In each joint drive of a robot, a fixed wall closes a greased gear room. A wiring tube comes out through it and carries an encoder ring just outside. This part guides the tube in the wall.

- Wall: aluminium, 3.5 mm thick, with a 21 mm hole.
- Tube: aluminium, 18.94 mm across. It is pushed in from the gear side and turns up to 180 degrees either way at 30 degrees a second.
- Encoder: the air gap to its reader is 0.3 mm, and the tube may wander by no more than a tenth of that from centre.
- A gear turns 1.5 mm from the wall's inner face.
- Grease must stay in and grit out. No oiling in service.
- Load: a few newtons from the wires.
- Yearly need: 30.

At 30 degrees a second the tube's surface moves at only 5 mm/s under a few newtons, so a plain bearing will do. Acetal runs dry against aluminium and hardly wears it at that speed.

The bush is turned, 21.08 mm outside for the 21 mm hole, and pressed in from the gear side. Pressing closes the bore, so it is reamed again in place to 19 mm. That leaves 0.06 mm on the tube's diameter, or 0.03 mm to each side: a tenth of the encoder's gap.

A flange of 24 mm, 0.8 mm thick, stops against the wall's inner face and clears the gear by 0.7 mm. The body is as long as the wall is thick, so nothing stands out towards the encoder ring. A 0.5 mm chamfer on the gear side leads the tube in. The close bore holds back grease and grit, though it is not a true seal.

The part in CadQuery (millimetres):

```python
"""Tube bush. The gear side is up, and z = 0 lies 35.5 mm above the wall's inner face."""

import cadquery as cq

LEAD_IN = 0.5
CAP_Z = (-39, -35.5)  # the wall's outer and inner face
TUBE_D = 19
BUSH_D, BUSH_FLANGE = 21, (24, 0.8)  # it centres the tube beside the encoder, and shuts the gear room

BUSH_R, BUSH_TOP = BUSH_D / 2 + 0.04, CAP_Z[1] + BUSH_FLANGE[1]  # its bore is reamed again once it is pressed in
TUBE_BUSH = [(TUBE_D / 2, CAP_Z[0]), (BUSH_R - 0.3, CAP_Z[0]), (BUSH_R, CAP_Z[0] + LEAD_IN), (BUSH_R, CAP_Z[1]), (BUSH_FLANGE[0] / 2, CAP_Z[1]),
             (BUSH_FLANGE[0] / 2, BUSH_TOP), (TUBE_D / 2 + LEAD_IN, BUSH_TOP), (TUBE_D / 2, BUSH_TOP - LEAD_IN)]

result = cq.Workplane("XZ").polyline(TUBE_BUSH).close().revolve(360, (0, 0, 0), (0, 1, 0))
```
